Behind the lower edge of a stainless control console's door, the front is open between two folded returns of 1.52 mm sheet, and this part closes the bottom of that gap and carries the lip that the door's foam seal presses on. From a datum on the deck at the middle of the returns' front face, their edges are at x = ±290 mm, the door's lower edge is folded in at z = 5 mm, and the foam is a strip 10 mm wide, centred on the part's upper edge, that must stay clear of that fold. A controller 265 mm high is lifted in over the part through an opening that ends at z = 651 mm; the yearly need is 200.

This is a flat strip, 580 × 30 mm, laser-cut from the returns' own 1.52 mm stainless 304. It fits between their edges and lies flush with them, so the lip can run straight on across the joints.

The height is the one real choice. At 30 mm the foam reaches from z = 25 to 35, well over the door's folded edge. The opening above is still 621 mm high, so the controller passes easily. The strip needs no fold of its own, because the welded lip stiffens its upper edge.

The model, in CadQuery:

```python
"""Door sill, drawn lying flat. Its y points up the console, from the strip's middle 15 mm over the deck; its z points out toward the door, from the strip's back face."""

import cadquery as cq

SHEET = 1.52
CONSOLE_WIDTH = 650
RETURN = 35
SILL = 30

length = CONSOLE_WIDTH - 2 * RETURN
width = SILL
height = SHEET
radius = 1

result = (
    cq.Workplane("XY")
    .box(length, width, height, centered=(True, True, False))
    .edges("|Z")
    .fillet(radius)
)
```
